This part closes one end of a shallow tray that forms the chassis of a small field rover. The other plates of the tray are aluminium, and all of them are joined for good.

Positions are from the tray's centre line and its underside:
- Floor, 3 mm thick, underside at 0. Its tabs are centred at -152.5, 0 and 152.5 mm and are 45, 62 and 45 mm wide.
- Two side plates, 8 mm thick, outer faces at ±183 mm. Each has a tab 32 mm high, centred 51 mm up.
- Two ribs, 8 mm thick, centred at ±134 mm. Each has a tab 44 mm high, centred 41 mm up; at the rear it runs on through this part to a towing eye of the same height.
- The tray's rim is flat at 80 mm.
- Load: a wheel joint near each corner puts up to 72 N m into the side plate, about the fore-and-aft axis.
- Wet grass and mud outside.
- 20 a year.

Everything this plate meets arrives as a tab, so it can stay flat: 366 x 80 mm, laser cut from 3 mm 5052-H32, which welds well to the other aluminium plates and needs no tool.

The floor and side tabs enter open notches, and the rib tabs enter closed slots. The slots are 0.6 mm larger than their tabs in both directions, and the notches 0.6 mm longer and 0.3 mm deeper, which takes up the plate's tolerance. The rib slots are 44.6 mm high, so the towing eyes pass through them.

The weakest section is at the inner edge of a side notch, where the floor notch also cuts in. Two strips remain, 31.4 and 12.7 mm high. Together they have a section modulus of about 1,970 mm3, so 72 N m gives 37 MPa even if this plate carries it alone. Welded 5052 still holds about 65 MPa, 1.8 times that. At a rib slot the strips are 15.4 and 16.7 mm high, and the stress is 31 MPa. The tab ends can be fused from outside, where the welder reaches them. Between the tabs the floor and the side plates only butt against this plate, so sealing seams must also run along the underside and up both flanks to keep the wet out. They too are welded from outside.

The model, in FreeCAD:

```python
"""Tray end."""

import FreeCAD as App
import Part
from FreeCAD import Vector

TRAY_W = 366
TRAY_H = 80
TRAY_T = 3
THICK_T = 8
TAB_PLAY = 0.6
FLOOR_TABS = [(-152.5, 45), (0, 62), (152.5, 45)]  # (x, width)
SIDE_TAB, RIB_TAB = (51, 32), (41, 44)  # (height of the middle, length)
RIB_X = 134


def slot(x, y, width, height):
    """A cutter through the sheet, centred on (x, y)."""
    corner = Vector(x - width / 2, y - height / 2, -1)
    return Part.makeBox(width, height, TRAY_T + 2, corner)


end = Part.makeBox(TRAY_W, TRAY_H, TRAY_T, Vector(-TRAY_W / 2, 0, 0))

slots = []
for x, width in FLOOR_TABS:
    slots.append(slot(x, 0, width + TAB_PLAY, 2 * TRAY_T + TAB_PLAY))
for s in (-1, 1):
    slots.append(slot(s * TRAY_W / 2, SIDE_TAB[0], 2 * THICK_T + TAB_PLAY, SIDE_TAB[1] + TAB_PLAY))
for s in (-1, 1):
    slots.append(slot(s * RIB_X, RIB_TAB[0], THICK_T + TAB_PLAY, RIB_TAB[1] + TAB_PLAY))

result = end.cut(slots).removeSplitter()
Part.show(result)
```
